This link joins the shoulder and elbow of a 10 kg welding robot, 400 a year, and takes 1,450 N m peak at the shoulder. Its shoulder reducer ends in a 140 mm disc with twelve M10 threads on a 110 mm circle; the elbow's, 614 mm up and 10 mm further outboard, is 100 mm across with eight M8 threads on 72 mm. Overtravel ends on rubber pads inboard of the discs' faces: at the shoulder 1 to 35 mm, 118 mm up from the axis, for a 30 mm wide striker at 49 kN; at the elbow 9 to 36 mm, 92 mm from the axis, for 24 mm strikers 30° either side of the line to the shoulder, at 25 kN. A 20 mm harness climbs the outboard side; 5 mm zeroing pins enter 119 mm above the shoulder axis and 94 mm from the elbow axis, 32° behind that line.

Stiffness between two reducers asks for a closed box, and the strikers ask for a tough metal, so I cast it hollow in ductile iron. Aluminium would bend about 2.4 times as much at the same section.

The walls are mostly 7 to 8 mm. The depth falls from over 180 mm at the shoulder to 135 at the waist, where even the full stop moment, 49 kN × 0.118 m = 5.8 kN m, gives under 80 MPa. The shoulder striker is worse off: 49 kN × 22 mm on a root of about 5,100 mm³ is 210 MPa, still below yield at roughly 300. A hollow behind it would not do: the wall there would be 10 mm thick, and half the moment, 0.54 kN m, bends it on each side of the striker. Even 60 mm of its width, about twice the striker's, has only 1,000 mm³, which makes 540 MPa, so the wall would yield under a full blow. Behind the elbow strikers it would be only 7 mm: 25 kN × 23 mm puts 0.29 kN m on each side of a striker, and 50 mm of the wall's width has 410 mm³, which makes 700 MPa, so it would yield as well. The core therefore runs only from 140 to 505 mm above the shoulder axis. All three strikers stand on solid iron, about 50 mm thick or more, where the same moments make under 25 MPa. That costs about 3.4 kg over a core from 92 to 545 mm.

Each hub has a shallow pilot recess, 3 mm deep, for its reducer, and its screw heads are sunk from the far side. Two 40 mm openings in the outer wall hold the core in the mould and are plugged afterwards. Two pads, one below and one above them, take the harness clips. The strikers are cast on with draft.

The model, in CadQuery:

```python
"""Upper arm. The origin is on the shoulder axis (J2), 82 mm inboard of the shoulder disc's face; x runs forward, y outboard and z up to the elbow axis (J3)."""

import math
import cadquery as cq

PITCH = {3: 0.5, 4: 0.7, 5: 0.8, 6: 1, 8: 1.25, 10: 1.5, 12: 1.75}
CORE = {3: 2.5, 4: 3.3, 5: 4.2, 6: 5, 8: 6.8, 10: 8.5, 12: 10.2}  # tap drills
CLEAR = {3: 3.4, 4: 4.5, 5: 5.5, 6: 6.6, 8: 9, 10: 11, 12: 13.5, 16: 18}
SINK = {3: 6, 4: 8, 5: 10, 6: 11, 8: 15, 10: 18}
STOCK = 2.5
LEAD_IN = 0.5
ZERO_D = 5  # at each axis's zero one gauge pin enters a hole or groove in both links
POINT = 0.6  # height of a drill's point, in radii
DRAFT = math.tan(math.radians(1.5))


def polar(radius, angle, centre=(0, 0)):
    return centre[0] + radius * math.cos(math.radians(angle)), centre[1] + radius * math.sin(math.radians(angle))


def ring(d, count, start=0, centre=(0, 0)):
    return [polar(d / 2, start + 360 * k / count, centre) for k in range(count)]


ARM_LENGTH = 614
RV2 = dict(carrier_d=140, out=34, out_pcd=110, out_count=12, out_screw=10)
RV3 = dict(carrier_d=100, out=40, out_pcd=72, out_count=8, out_screw=8)
PILOT_DEEP = 3  # of the recess that centres a link on its reducer
CHEEK_THICK = 48
J2_LUG_HALF = 15
J2_ZERO = 119
ARM_PARTING = 124
ARM_ROWS = [(z, back, front, near, far, n, ARM_PARTING) for z, back, front, near, far, n in (
    (-92, -92, 92, 86, 138, 5), (20, -98, 89, 86, 139, 5), (90, -106, 70, 88, 148, (4.5, 4)), (170, -106, 54, 93, 167, (4, 3)), (270, -100, 43, 97, 180, (3.5, 2.6)),
    (356, -94, 41, 98, 181, (3.5, 2.6)), (456, -84, 50, 97, 168, (4, 3)), (542, -75, 64, 95, 148, (4.5, 4)), (600, -70, 70, 94, 140, 5), (684, -70, 70, 94, 140, 5))]
ARM_ROOM = [(z, back, front, near, far, n, ARM_PARTING) for z, back, front, near, far, n in (
    (140, -98, 48, 101, 155, (4, 3)), (170, -98, 46, 101, 159, (4, 3)), (270, -93, 36, 104, 173, (3.5, 2.6)), (356, -87, 34, 105, 174, (3.5, 2.6)), (456, -77, 43, 104, 161, (4, 3)), (505, -72, 48, 104, 151, (4, 3)))]  # it ends short of the lugs at both ends, so that solid iron backs them
J2_AT = (0, 0)
J3_AT = (0, ARM_LENGTH)
J2_FACE = CHEEK_THICK + RV2["out"]
ELBOW_FAR = 52
J3_FACE = ELBOW_FAR + RV3["out"]
J2_OUT_SCREWS = ring(RV2["out_pcd"], RV2["out_count"])
J3_OUT_SCREWS = ring(RV3["out_pcd"], RV3["out_count"], 0, J3_AT)
J2_OUT_HEADS, J3_OUT_HEADS = J2_FACE + 34, J3_FACE + 21
J3_STOP_R, J3_LUG_HALF, J3_LUG_WAYS = 92, 12, (-120, -60)
J2_LUG_NEAR, J3_LUG_NEAR = 54, 62
J3_ZERO = (94, -122)  # radius and angle
ARM_RECESSES = [(72, 104, J2_AT), (102, J3_OUT_HEADS + STOCK, J3_AT)]  # in the far face of each hub: diameter, floor, place
ARM_CORE_HOLES, ARM_CORE_FACE, ARM_PLUG, ARM_PAD_ROUND = [(-28, 258), (-26, 350)], 183, 40, 2
ARM_CLIPS, ARM_CLIP_FACE = [(-12, 200), (-8, 410)], 183


def section(x, y0, y1, z0, z1, n, mid, slope):
    """The outline across X at x: y0 to y1 wide at height mid, z0 to z1 high. n: 2 an ellipse, 5 nearly square. Both halves lean in from mid by slope."""
    y, half, edges = (y0 + y1) / 2, (y1 - y0) / 2, []
    for high, power in zip((z1 - mid, z0 - mid), n):
        full = (8 * 0.5 ** (1 / power) - 4) / 3
        top = half - min(slope * abs(high), 0.6 * half)
        for side in (1, -1):
            points = ((half, 0), (top, full), (full * top, 1), (0, 1))
            edges.append(cq.Edge.makeBezier([cq.Vector(x, y + side * across, mid + rise * high) for across, rise in points]))
    return cq.Wire.assembleEdges(edges)


def rounded(row, depth, how):
    """Rows that close an end over depth: a barrel about "z", or "flat" with an edge of that radius."""
    x, y0, y1, z0, z1, n, mid = row
    y, out = (y0 + y1) / 2, []
    for f in (0.12, 0.2, 0.3, 0.4, 0.5, 0.6, 0.7, 0.8, 0.87, 0.93, 0.97, 0.99, 1):
        fy, fz = {"z": (f, 1 - (1 - f) ** 4 * 1.3), "flat": (1, 1)}[how]
        edge = abs(depth) * (1 - f) * (how == "flat")
        out.append((x + depth * (1 - math.sqrt(1 - f * f)), y + (y0 - y) * fy + edge, y + (y1 - y) * fy - edge, mid + (z0 - mid) * fz + edge, mid + (z1 - mid) * fz - edge, n, mid))
    return out


def even(rows):
    """Rows at even steps, on curves that pass through the given ones and never overshoot them."""
    flat = [(*r[:5], *(r[5] if isinstance(r[5], tuple) else (r[5], r[5])), r[6]) for r in rows]
    gaps = [math.hypot(b[0] - a[0], max(abs(v - u) for u, v in zip(a[1:5], b[1:5]))) for a, b in zip(flat, flat[1:])]
    rates = [[(v - u) / h for u, v in zip(a, b)] for a, b, h in zip(flat, flat[1:], gaps)]
    slopes = [rates[0], *([2 * p * q / (p + q) if p * q > 0 else 0 for p, q in zip(a, b)] for a, b in zip(rates, rates[1:])), rates[-1]]
    out, count = [], min(max(round(sum(gaps) / 15), 20), 40)
    for i in range(count):
        s, k = i * sum(gaps) / (count - 1), 0
        while k < len(gaps) - 1 and s > gaps[k]:
            s, k = s - gaps[k], k + 1
        t, h = s / gaps[k], gaps[k]
        r = [(1 + 2 * t) * (1 - t) ** 2 * a + t * (1 - t) ** 2 * h * p + t * t * (3 - 2 * t) * b + t * t * (t - 1) * h * q for a, b, p, q in zip(flat[k], flat[k + 1], slopes[k], slopes[k + 1])]
        out.append((*r[:5], (r[5], r[6]), r[7]))
    return out


def neighbours(rows):
    return [(rows[max(k - 1, 0)], rows[min(k + 1, len(rows) - 1)]) for k in range(len(rows))]


ALONG_Z = cq.Plane(origin=(0, 0, 0), xDir=(0, 0, 1), normal=(0, 1, 0))  # rows give z, then x, then y


def body(rows, at, start, end):
    """A smooth solid along X through rows (x, y0, y1, z0, z1, n, mid). start and end, (depth, how), close it."""
    for way, (depth, how) in ((1, start), (-1, end)):
        first, *rest = rows[::way]
        rows = (rounded(first, way * depth, how) + rest)[::way]
    rows = even(rows)
    steep = [min(math.hypot(1, max(abs(b[1] - a[1]), abs(b[2] - a[2])) / (b[0] - a[0])), 4) for a, b in neighbours(rows)]
    return cq.Solid.makeLoft([section(*r, DRAFT * s).moved(at.location) for r, s in zip(rows, steep)])


def boss(d, face, root, point):
    """A round pad that stands out to its face, with draft."""
    high = abs(face - root)
    return cq.Solid.makeCone(d / 2 + 2 * DRAFT * high, d / 2, high, cq.Vector(point[0], root, point[1]), cq.Vector(0, face - root, 0))


def lug(width, height, near, point, turn=0):
    """A block with rounded corners that widens from its near face to the parting plane."""
    spread = 2.4
    plane = cq.Plane(origin=(point[0], near, point[1]), xDir=(math.cos(math.radians(turn)), 0, math.sin(math.radians(turn))), normal=(0, 1, 0))
    small = cq.Sketch().rect(width, height).vertices().fillet(4)
    large = cq.Sketch().rect(width + 2 * spread, height + 2 * spread).vertices().fillet(4 + spread)
    return cq.Workplane(plane).placeSketch(small, large.moved(cq.Location(cq.Vector(0, 0, ARM_PARTING - near)))).loft(ruled=True)


def turned(profile, points):
    """A profile of (radius, y), turned about an axis along Y at each point."""
    tool = cq.Workplane("XY").polyline(profile).close().revolve(360, (0, 0, 0), (0, 1, 0)).val()
    return cq.Workplane("XY").newObject([tool.moved(cq.Location(cq.Vector(x, 0, z))) for x, z in points])


# The outside
arm = cq.Workplane(obj=body(ARM_ROWS, ALONG_Z, start=(92, "z"), end=(70, "z")))
for d, face, at in ((160, J2_FACE, J2_AT), (114, J3_FACE, J3_AT)):
    arm = arm.union(boss(d, face - PILOT_DEEP - STOCK, 112, at))

# The first lug stops J2, the others J3, and two hold zero holes
arm = arm.union(lug(2 * J2_LUG_HALF, 27, J2_LUG_NEAR, (0, 117.5)))
for way in J3_LUG_WAYS:
    arm = arm.union(lug(2 * J3_LUG_HALF, 2 * J3_LUG_HALF, J3_LUG_NEAR, polar(J3_STOP_R, way, J3_AT), way))

for at in ARM_CORE_HOLES:
    pad = cq.Workplane(obj=boss(ARM_PLUG + 14, ARM_CORE_FACE, 160, at))
    arm = arm.union(pad.faces(">Y").edges().fillet(ARM_PAD_ROUND))
for at in ARM_CLIPS:
    arm = arm.union(boss(22, ARM_CLIP_FACE + STOCK, 155, at))

# The cores
arm = arm.cut(cq.Workplane(obj=body(ARM_ROOM, ALONG_Z, start=(16, "flat"), end=(12, "flat"))))
for at in ARM_CORE_HOLES:
    arm = arm.cut(cq.Workplane(obj=boss(ARM_PLUG - 9, ARM_CORE_FACE + 25, 150, at)))
for d, floor, at in ARM_RECESSES:
    arm = arm.cut(cq.Workplane(obj=boss(d - 4, 165, floor, at)))

# where the gate was
arm = arm.cut(cq.Workplane("XY", origin=(-36, 100, -116)).box(72, 40, 25.5, centered=False))

# The seats and pilot recesses for the reducers
for face, seat_d, carrier_d, at in ((J2_FACE, 166, RV2["carrier_d"], J2_AT), (J3_FACE, 120, RV3["carrier_d"], J3_AT)):
    seat, r = face - PILOT_DEEP, carrier_d / 2
    arm = arm.cut(turned([(0, seat - STOCK), (seat_d / 2, seat - STOCK), (seat_d / 2, seat), (r + LEAD_IN, seat), (r, seat + LEAD_IN), (r, face), (0, face)], [at]))

# The output screws, with their heads sunk from the far side
for face, heads, top, size, screws in (
    (J2_FACE, J2_OUT_HEADS, J2_OUT_HEADS + 28, RV2["out_screw"], J2_OUT_SCREWS),
    (J3_FACE, J3_OUT_HEADS, J3_OUT_HEADS + STOCK + 1, RV3["out_screw"], J3_OUT_SCREWS),
):
    r, head = CLEAR[size] / 2, SINK[size] / 2
    arm = arm.cut(turned([(0, face), (r, face), (r, heads), (head, heads), (head, top), (0, top)], screws))

# The zero holes
for near, at in ((J2_LUG_NEAR, (0, J2_ZERO)), (J3_LUG_NEAR, polar(*J3_ZERO, J3_AT))):
    r, low = ZERO_D / 2, near + 9
    arm = arm.cut(turned([(0, near - 1), (r, near - 1), (r, low), (0, low + POINT * r)], [at]))

# The core holes, bored for their plugs
r, top = ARM_PLUG / 2, ARM_CORE_FACE
arm = arm.cut(turned([(0, top + 1), (r + LEAD_IN, top + 1), (r + LEAD_IN, top), (r, top - LEAD_IN), (r, top - 8), (0, top - 8)], ARM_CORE_HOLES))

# The clip pads, faced and tapped M6
core, top = CORE[6] / 2, ARM_CLIP_FACE
low = top - 10
end = low - 2 * PITCH[6]
arm = arm.cut(turned([(0, top + STOCK + 2), (13, top + STOCK + 2), (13, top), (3, top), (3, low), (core, low), (core, end), (0, end - POINT * core)], ARM_CLIPS))

result = arm
```
